A door is needed for the left side of a small folding drone. It hides two folded arms and must swing down 120° so that fingers can draw them out. Datum: belly centre, x to the left, z up, in mm.

- Opening: y ±46.05. Its upper edge follows the roof, at z 23.85 in the middle.
- Body side: x 32.1 at z 13.6, leaning in 3° above and below.
- Hinge: two grooves 2.2 wide on the line x 29.6, z 3, from y ±45.2 to ±50.5. The arm hubs close them from above.
- Catches: a spring nose at each end, at x 29.3 to 29.7, y ±45.4, above z 13.8. It gives 0.4.
- Stops when open: braces 1.3 wide at y ±15, underside z 2.3, and ledges outward from y ±42, underside z 2.8.
- Stops when shut: ribs behind its upper edge at y -30, -11, 11, 21 and ±44.1, with faces at x 30.5, and the noses of the braces at x 30.3, behind its lower edge.

A hand grips it shut, and a finger may press it further open. 100,000 a year.

The flap is a thin curved panel with its hinge and catch moulded on, in ABS. At 1.05 thick and 91.6 long it continues the body's side, with 0.25 of gap at each end.

Two 2 mm pins stand out at the lower corners and reach y ±50.2, so they turn freely in the grooves and can't leave once the hubs are on. A bead 0.4 high at each end passes the spring nose, and its 60° ramp holds the flap shut. A notch 14 wide in the upper edge takes a fingernail.

The lower edge reaches 2.6 below the axis. When the flap hangs open, this lip swings up under the braces and ledges and stops it. Notches shaped to those stops let it pass, with 0.6 to spare beside each brace. The end notches weaken the panel next to the pins, so a web 1.2 thick and 5.5 long backs each one. How far the lip can be overloaded must be tried on first mouldings.

The model, in FreeCAD:

```python
"""Left flap. A side flap: it swings down about two pins at its lower edge, and clicks shut at both ends. Open, its lower edge lies under a ledge beside each pin."""

import math
import FreeCAD as App
import Part
from FreeCAD import Vector


def sin(degrees):
    return math.sin(math.radians(degrees))


def cos(degrees):
    return math.cos(math.radians(degrees))


def tan(degrees):
    return math.tan(math.radians(degrees))


DRAFT = 0.6  # lean of the flap's ends above the seam
SEAM = 13.6  # where the two shells meet
LEAN = 3  # the walls lean in from the seam
CORNER_X = 26.7
CORNER_R = 5.5
ROOF, ARCH_Y, ARCH_R, CROWN_R = 26.6, -18, 900, 1100  # the roof's summit, and its curves along and across
SHOULDER = ((33, 0), (44, 0.2), (55, 0.65), (67, 1.22), (80, 1.9))  # the bevel along each side: angle round the corner, drop
SIDE = CORNER_X + CORNER_R * sin(SHOULDER[-1][0])
FLAP_HALF = 45.8
FLAP_T = 1.05
FLAP_BELOW = 2.35
FLAP_CORNER = 2.5
FLAP_AXIS_X, FLAP_AXIS_Z, FLAP_PIN_D, FLAP_PIN_END, FLAP_LIP = 29.6, 3, 2, 50.2, 2.7
FLAP_SWING = 120  # open, it hangs clear of the fingers that draw the arms
FLAP_NAIL_W, FLAP_NAIL_H = 14, 0.9  # nail notch in its upper edge
FLOOR_X = 26.2
BRACE_YS = (-15, 15)
BRACE_W = 1.3
BRACE_LOW = 2.3
LEDGE_Y = 42
LEDGE_LOW = 2.8
LIP_PLAY = 0.6
FLAP_WEB_L, FLAP_WEB_T = 5.5, 1.2  # a web behind each end of the flap backs the notch under the ledge
LIP_NOTCHES = (*[(y - BRACE_W / 2 - LIP_PLAY, y + BRACE_W / 2 + LIP_PLAY, BRACE_LOW) for y in BRACE_YS],  # from, to, and the height of what each meets
               (-FLAP_HALF, LIP_PLAY - LEDGE_Y, LEDGE_LOW), (LEDGE_Y - LIP_PLAY, FLAP_HALF, LEDGE_LOW))
KEEPER_Z, KEEPER_H, KEEPER_TIP, KEEPER_Y, BEAD = 13.8, 1.4, 28.6, 45.35, 0.4  # the catch at each end
BEAD_RUN = BEAD / tan(60)  # of its holding ramp


def prism(points, direction, radii={}):
    """This outline extruded; radii gives the radius of each rounded corner by its index."""
    corners = []
    for i, point in enumerate(points):
        back = (points[i - 1] - point).normalize()
        ahead = (points[(i + 1) % len(points)] - point).normalize()
        half = back.getAngle(ahead) / 2
        r = radii.get(i, 0)
        if r:
            run = r / math.tan(half)
            middle = point + (back + ahead).normalize() * (r / math.sin(half) - r)
            corners.append((point + back * run, middle, point + ahead * run))
        else:
            corners.append((point,))
    edges = []
    for i, corner in enumerate(corners):
        edges.append(Part.LineSegment(corners[i - 1][-1], corner[0]).toShape())
        if len(corner) == 3:
            edges.append(Part.Arc(*corner).toShape())
    return Part.Face(Part.Wire(edges)).extrude(direction)


def roof(x, y):
    return ROOF - (y - ARCH_Y) ** 2 / (2 * ARCH_R) - x * x / (2 * CROWN_R)


def flap_outline(half, below, bottom, corner):
    """The flap or its opening from the side; the upper edge follows the roof's arch."""
    top = [(y, roof(SIDE, y) - below) for y in (-half, 0, half)]
    lean = (top[1][1] - SEAM) * tan(DRAFT)
    top = [Vector(0, y - math.copysign(lean, y) * bool(y), z) for y, z in top]
    arch = Part.Arc(*top).toShape()
    rest = Part.makePolygon([top[0], Vector(0, -half, SEAM - 0.2), Vector(0, -half, bottom),
                             Vector(0, half, bottom), Vector(0, half, SEAM - 0.2), top[2]])
    block = Part.Face(Part.Wire([arch, *rest.Edges])).extrude(Vector(40, 0, 0))
    corners = [e for e in block.Edges if e.BoundBox.XLength > 1 and e.CenterOfMass.z > SEAM]
    return block.makeFillet(corner, corners)


def flap_side(x, low, radii):
    """All that lies within a leaning wall that reaches x at the seam."""
    y = -FLAP_HALF - 1
    outline = [(FLOOR_X, low), (x - (SEAM - low) * tan(LEAN), low), (x, SEAM), (x - SEAM * tan(LEAN), 2 * SEAM), (FLOOR_X, 2 * SEAM)]
    return prism([Vector(px, y, pz) for px, pz in outline], Vector(0, -2 * y, 0), radii)


def lip_notch(low):
    """Across the flap, the notch at each ledge and brace."""
    roof_at = lambda x: FLAP_AXIS_Z + (x * sin(FLAP_SWING) + low - FLAP_AXIS_Z) / cos(FLAP_SWING)
    return [(FLAP_AXIS_X, -1), (FLAP_AXIS_X + 2, -1), (FLAP_AXIS_X + 2, roof_at(2)), (FLAP_AXIS_X + 0.8, roof_at(0.8)), (FLAP_AXIS_X, roof_at(0.8))]


flap = flap_side(SIDE, FLAP_AXIS_Z - FLAP_LIP, {1: 1.7, 2: 60})
flap = flap.cut(flap_side(SIDE - FLAP_T, -1, {2: 60}))
flap = flap.common(flap_outline(FLAP_HALF, FLAP_BELOW, -1, FLAP_CORNER))

nail_z = roof(SIDE, 0) - FLAP_BELOW - FLAP_NAIL_H
nail = [Vector(0, -FLAP_NAIL_W / 2, nail_z), Vector(0, FLAP_NAIL_W / 2, nail_z),
        Vector(0, FLAP_NAIL_W / 2, nail_z + 4), Vector(0, -FLAP_NAIL_W / 2, nail_z + 4)]
flap = flap.cut(prism(nail, Vector(40, 0, 0), {i: 1.5 for i in range(4)}))

for start, stop, low in LIP_NOTCHES:
    flap = flap.cut(prism([Vector(x, start, z) for x, z in lip_notch(low)], Vector(0, stop - start, 0)))

for end in (1, -1):
    out = Vector(0, end, 0)
    # the pin, rooted 2.5 deep in the flap, and its chamfered tip
    pin = Part.makeCylinder(FLAP_PIN_D / 2, FLAP_PIN_END - 0.3 - FLAP_HALF + 2.5,
                            Vector(FLAP_AXIS_X, end * (FLAP_HALF - 2.5), FLAP_AXIS_Z), out)
    tip = Part.makeCone(FLAP_PIN_D / 2, FLAP_PIN_D / 2 - 0.3, 0.3,
                        Vector(FLAP_AXIS_X, end * (FLAP_PIN_END - 0.3), FLAP_AXIS_Z), out)
    low = FLAP_AXIS_Z - FLAP_PIN_D / 2
    root = Part.makeBox(1.4, 2.5, FLAP_PIN_D,
                        Vector(FLAP_AXIS_X, min(end * FLAP_HALF, end * (FLAP_HALF - 2.5)), low))
    web = Part.makeBox(1.4, FLAP_WEB_L, FLAP_WEB_T,
                       Vector(FLAP_AXIS_X, min(end * FLAP_HALF, end * (FLAP_HALF - FLAP_WEB_L)), low))
    keeper = [(KEEPER_TIP, KEEPER_Y - 1), (SIDE - 0.6, KEEPER_Y - 1), (SIDE - 0.6, KEEPER_Y), (KEEPER_TIP + BEAD + BEAD_RUN, KEEPER_Y), (KEEPER_TIP + BEAD, KEEPER_Y + BEAD), (KEEPER_TIP, KEEPER_Y)]
    catch = prism([Vector(x, end * y, KEEPER_Z) for x, y in keeper], Vector(0, 0, KEEPER_H))
    flap = flap.fuse([pin, tip, root, web, catch]).removeSplitter()

result = flap
Part.show(result)
```
